In a mower's height adjuster a motor sleeve slides up and down inside the deck and must not turn; this part prevents it and also holds down a rubber wiper seal. Heights count from the deck's mounting face. That face is a ring 94 to 100 mm across with six posts for 4 mm tapping screws on a 57 mm radius, the first at 30° from the line of the keys. The seal, 85 to 93 mm across at its top, stands 1 mm proud of the face. The sleeve is 80 mm across; its 85 mm thread comes down to 17 mm. Two opposite keys on it, 4 mm wide, 10 high and reaching to a 47 mm radius, have their undersides between 3 and 43 mm; the lower end is a stop. Another sleeve turns above 58 mm. The motor's lead, 5.5 mm thick, leaves the sleeve on one side, square to the keys, and its underside comes down to 7 mm. A forced dial twists the keys with 4 N m. It stays dry inside the housing; 30,000 a year.

Sliding keys suggest acetal, which runs on other plastics without grease, and moulding forms flange and channels together.

The flange is 3 mm thick with six ears for the screws. Its top is also the keys' lower stop. A rib all round keeps it flat between the screws, so the seal is pressed evenly.

Two channels rise to 56.5 mm, 1.5 mm below the turning sleeve. Each slot is 4.3 mm wide at the foot and opens upward with 0.6° of draft, so the sleeve has more play at the top of its travel. The channels start at a 42.9 mm radius, clear of the thread.

A twist of 4 N m puts 44 N on each key. At the top of the travel that acts 45 mm above the flange and bends the channel's foot, whose section modulus is about 117 mm³, with 44 × 45 / 117 = 17 MPa, against some 60 MPa that acetal stands. The rib also climbs into wings that brace both channels, and stays 6 mm high where the lead passes over it.

The part in CadQuery (millimetres):

```python
"""Sleeve guide. Clamps the sleeve seal, and its two channels keep the motor sleeve from turning.

Heights count from the ground, 101 below the deck's mounting face."""

import math
import cadquery as cq


def polar(radius, degrees, centre=(0, 0)):
    return (centre[0] + radius * math.cos(math.radians(degrees)), centre[1] + radius * math.sin(math.radians(degrees)))


LEAST_DRAFT = 0.6
CLEAR_D = 4.4
POST_Z = 101  # the deck's mounting face
CUT_TRAVEL = 20
THREAD_DEPTH = 2.5
SLEEVE_R = 40
KEY_Z = 124
KEY_W = 4
KEY_R = 47
GUIDE_SCREWS, GUIDE_TOP = [polar(57, angle) for angle in range(30, 360, 60)], 157.5


def slope(degrees):
    return math.tan(math.radians(degrees))


rest = KEY_Z - CUT_TRAVEL

# the flange, with an ear at each screw
flange = cq.Workplane("XY", origin=(0, 0, POST_Z))
guide = flange.circle(52).extrude(3)
for angle in (30, 90, 150):
    guide = guide.union(flange.slot2D(2 * 57 + 11, 11, angle).extrude(3, combine=False))
guide = guide.cut(flange.circle(SLEEVE_R + 0.3).extrude(3, combine=False))
guide = guide.cut(flange.pushPoints(GUIDE_SCREWS).circle(CLEAR_D / 2).extrude(3, combine=False))

# a rib all round keeps the flange flat on the seal, and rises into wings that brace the channels
wall = (
    cq.Workplane("XZ")
    .polyline([(KEY_R + 0.5, POST_Z + 2), (KEY_R + 2.9, POST_Z + 2), (KEY_R + 2.6, POST_Z + 18), (KEY_R + 0.8, POST_Z + 18)])
    .close()
    .revolve(360, (0, 0), (0, 1))
)
wings = (
    cq.Workplane("YZ")
    .polyline([
        (60, POST_Z), (60, POST_Z + 6), (38, POST_Z + 6), (8, POST_Z + 18),
        (-8, POST_Z + 18), (-38, POST_Z + 6), (-60, POST_Z + 6), (-60, POST_Z),
    ])
    .close()
    .extrude(60, both=True)
)
guide = guide.union(wall.intersect(wings))

# the channels narrow upward, and their grooves widen
x0, x1 = SLEEVE_R + THREAD_DEPTH + 0.4, KEY_R + 3.2
channel = (
    cq.Workplane("XY", origin=((x0 + x1) / 2, 0, POST_Z + 2))
    .sketch()
    .rect(x1 - x0, 10.4)
    .vertices()
    .fillet(1.5)
    .finalize()
    .extrude(GUIDE_TOP - POST_Z - 2, taper=LEAST_DRAFT)
)

x0, x1 = SLEEVE_R, KEY_R + 0.3
spread = 2 * (GUIDE_TOP - rest) * slope(LEAST_DRAFT)
groove = (
    cq.Workplane("XY", origin=((x0 + x1) / 2, 0, rest))
    .rect(x1 - x0, KEY_W + 0.3)
    .workplane(offset=GUIDE_TOP - rest)
    .rect(x1 - x0 + spread, KEY_W + 0.3 + spread)
    .loft(ruled=True)
)

for angle in (0, 180):
    guide = guide.union(channel.rotate((0, 0, 0), (0, 0, 1), angle))
    guide = guide.cut(groove.rotate((0, 0, 0), (0, 0, 1), angle))

result = guide
```
